A toy robot's body has a visible upper skin on each side, through which a dark layer underneath should show. Design that skin; 300,000 are needed a year.

Positions are from the body's centre plane, the middle post, and the post tops.
- Three posts, 5.6 mm across with pilot holes for 2.6 mm tapping screws: 85, 90 and 85 mm out, at -85, 0 and +85 mm along.
- The dark layer follows 2.8 mm under the outer surface, with round openings of 8.8 mm over the posts.
- The lower rim lies level with the post tops and meets the dark layer's visible skirt 95 mm out amidships, 80 mm at the ends (127 mm fore and aft).
- The inner edge meets a deck and, behind it, hinged covers, 54.2 mm out at most; it is 26 mm high amidships and 13.5 mm at the ends.
- Round housings, 56 mm across there, pass both ends, centred 54 mm out and 21 mm below the rim.
- Children grip it; it must come off for repair.

The skin has to look open yet stand a child's grip, so I mould it in ABS with a 2.5 mm wall. That leaves 0.3 mm to the dark layer. The end walls are 2 mm.

Eight windows show the layer. Their sides flare outward by about 22°, so one half of the mould shuts on the other in each window and no slide is needed. A ring 14.6 mm across stands 1 mm proud amid the middle windows and makes them read as half a wheel.

Three hollow towers, 8 mm across at the foot, pass the 8.8 mm openings and stand on the posts. The screws sit inside them on 2 mm floors, and come out from above. Only the middle tower hides its screw's head wholly under the skin. At the two end towers the skin slopes down past the head, which would stand about 0.6 mm out of the outer side, where a child's hand would meet steel. So these two towers run on up through the skin as collars, 8 mm across at the foot, to 5 mm above the rim; the heads end 4.2 mm above it, 0.8 mm down inside. The collars narrow upward, to leave the mould's outer half. The end walls are cut away round the housings. The inner edge starts 54.4 mm out at the rim and leans outward with its draft, to 54.5 mm at the top of the ends and 54.7 mm amidships, so it stands at least 0.3 mm clear of the deck.

CAD program (FreeCAD, mm):

```python
"""Shoulder shell: the upper skin of one of the body's side pods.
X points outward from the body's centre plane, and y = 0 lies at the middle post. The post tops and the lower rim lie at z = 123.
The legs' hips lie under the posts, at z = 90. The round housings at the ends are the eyes and the tail."""

import math
import FreeCAD as App
import Part
from FreeCAD import Vector

WALL, DRAFT = 2, 1
CLEAR = 2.9
HEAD_ROOM = 5.4
TOWER = 8.6
POD_X, POD_END, HIP_Z = 54, 127, 90
POD_WIDE, POD_HIGH = (46.5, 34.5), (59, 46.5)  # from POD_X and HIP_Z: at the middle, at the ends
POD_FULL = 2.3  # 2 would be an ellipse
STRIPE = (118, 123)  # foot and top of the dark layer's visible skirt
SHOULDER_WALL = 2.5
HIP_PITCH = 85
HIPS = [(85, -HIP_PITCH), (90, 0), (85, HIP_PITCH)]
SHOULDER_SEAT = 125
WINDOWS = [[(62, 120), (60.5, 104.5), (78, 102), (75.5, 118)],
           [(60, 94), (59.5, 78), (82, 76), (80.5, 89)],
           [(59, 67), (59, 51.5), (74, 47), (86, 39), (84, 58), (72, 63.5)],
           [(58.5, 40), (58.5, 21), (67, 14), (72, 4), (88.5, 4), (86, 15), (80, 26), (70, 35)]]
HUB_X, HUB_D = 62, 14  # the ring amid the half wheel
EYE_Z = 102
EYE_R = 29


def polar(r, angle, centre=(0, 0)):
    return centre[0] + r * math.cos(math.radians(angle)), centre[1] + r * math.sin(math.radians(angle))


def bearing(a, b):
    return math.degrees(math.atan2(b[1] - a[1], b[0] - a[0]))


def polygon(points, r):
    """A closed wire through the points, with its corners rounded by r."""
    corners = []
    for before, corner, after in zip([points[-1], *points], points, [*points[1:], points[0]]):
        back, ahead = (before - corner).normalize(), (after - corner).normalize()
        half = back.getAngle(ahead) / 2
        middle = (back + ahead).normalize()
        corners.append((corner + back * (r / math.tan(half)),
                        corner + middle * (r / math.sin(half) - r),
                        corner + ahead * (r / math.tan(half))))
    edges = []
    for corner, after in zip(corners, [*corners[1:], corners[0]]):
        edges.append(Part.Arc(*corner).toShape())
        edges.append(Part.makeLine(corner[2], after[0]))
    return Part.Wire(edges)


def rect(x0, x1, y0, y1, z):
    return Part.makePolygon([Vector(x0, y0, z), Vector(x1, y0, z), Vector(x1, y1, z), Vector(x0, y1, z), Vector(x0, y0, z)])


def inset(points, by):
    """The corners of a polygon that runs anticlockwise, moved in."""
    out = []
    for before, corner, after in zip([points[-1], *points], points, [*points[1:], points[0]]):
        first, turn = bearing(before, corner), (bearing(corner, after) - bearing(before, corner) + 180) % 360 - 180
        out.append(polar(by / math.cos(math.radians(turn / 2)), first + turn / 2 + 90, corner))
    return out


def prism(x0, x1, y0, y1, z0, z1, draft=DRAFT):
    """A rectangle raised from z0 to z1; it narrows by the draft on its way."""
    by = abs(z1 - z0) * math.tan(math.radians(draft))
    return Part.makeLoft([rect(x0, x1, y0, y1, z0), rect(x0 + by, x1 - by, y0 + by, y1 - by, z1)], True, True)


def pegs(points, d, root, tip, draft=DRAFT):
    """Round bosses, or the pins that form holes: d across at the tip."""
    high = abs(tip - root)
    direction = Vector(0, 0, math.copysign(1, root - tip))
    if not draft:
        return [Part.makeCylinder(d / 2, high, Vector(x, y, tip), direction) for x, y in points]
    wide = d / 2 + high * math.tan(math.radians(draft))
    return [Part.makeCone(d / 2, wide, high, Vector(x, y, tip), direction) for x, y in points]


def counterbore(points, mouth, seat, floor=WALL):
    """Room for a screw's head from mouth to seat, and for its shank through the floor."""
    return pegs(points, HEAD_ROOM, mouth, seat, 0.6) + pegs(points, CLEAR, mouth, seat + math.copysign(floor + 0.5, seat - mouth), 0)


def along_pod(sizes, y):
    return sizes[0] + (sizes[1] - sizes[0]) * (y / POD_END) ** 2


def pod_height(x, y):
    return HIP_Z + along_pod(POD_HIGH, y) * (1 - (max(x - POD_X, 0) / along_pod(POD_WIDE, y)) ** POD_FULL) ** (1 / POD_FULL)


def flank(wall):
    """A pod's skin above the hips, moved in by wall; it runs a little past all edges."""
    sections = []
    for y in (-POD_END - 4, 0, POD_END + 4):
        wide, high = along_pod(POD_WIDE, y) - wall, along_pod(POD_HIGH, y) - wall
        curve = [(math.cos(t) ** (2 / POD_FULL), math.sin(t) ** (2 / POD_FULL)) for t in map(math.radians, (8, 20, 35, 50, 65, 80))]
        points = [Vector(POD_X + wide * u, y, HIP_Z + high * v) for u, v in [(1.006, -0.07), *curve, (-0.14, 1.003)]]
        skin = Part.BSplineCurve()
        skin.interpolate(Points=points, Parameters=[0.0, 1.0, 1.85, 2.8, 3.8, 4.8, 5.85, 7.3])
        corner = Vector(points[-1].x, y, points[0].z)
        sections.append(Part.Wire([skin.toShape(), Part.makeLine(points[-1], corner), Part.makeLine(corner, points[0])]))
    return Part.makeLoft(sections, True, False, False, 8)


def pod_plan(z0, z1):
    return prism(POD_X + 0.4, 120, -POD_END, POD_END, z0, z1, 0.6)


def eye_rooms():
    """Where the pods' end walls give way to the eyes and the tail."""
    return [Part.makeCylinder(EYE_R - 0.4, 10, Vector(POD_X, s * (POD_END - 5), EYE_Z), Vector(0, s, 0)) for s in (1, -1)]


def pod_room(z0, z1):
    return prism(40, 120, WALL - POD_END, POD_END - WALL, z0, z1, 0.6)


def window(points):
    """A window's cutter: its walls flare toward the outside."""
    x, y = (sum(p[k] for p in points) / len(points) for k in (0, 1))
    fall_x, fall_y = (pod_height(x + 9, y) - pod_height(x - 9, y)) / 18, (pod_height(x, y + 5) - pod_height(x, y - 5)) / 10
    rims = [polygon([Vector(u, v, pod_height(x, y) + lift + fall_x * (u - x) + fall_y * (v - y)) for u, v in inset(points, by)], 1.2)
            for lift, by in ((-8, 2.8), (3, -1.6))]
    return Part.makeLoft(rims, True, True)


hub = pegs([(HUB_X, 0)], HUB_D, 140, 155, 3)[0].cut(pegs([(HUB_X, 0)], HUB_D - 3.4, 156, 139, 3)[0])
shell = flank(0).fuse(hub.common(flank(-1)))
shell = shell.common(pod_plan(STRIPE[1], 160))

room = flank(SHOULDER_WALL).common(pod_room(STRIPE[1] - 1, 160))
room = room.cut(pegs(HIPS, TOWER - 0.6, 145, SHOULDER_SEAT - WALL))
shell = shell.cut(room)

shell = shell.cut([window(w) for w in WINDOWS] + [window([(x, -y) for x, y in w[::-1]]) for w in WINDOWS] + eye_rooms())
shell = shell.fuse(pegs(HIPS[::2], TOWER - 0.8, STRIPE[1], SHOULDER_SEAT + 3)).removeSplitter()  # collars round the end screws' heads, past which the skin slopes down
shell = shell.cut(counterbore(HIPS, 145, SHOULDER_SEAT))

result = shell
Part.show(result)
```
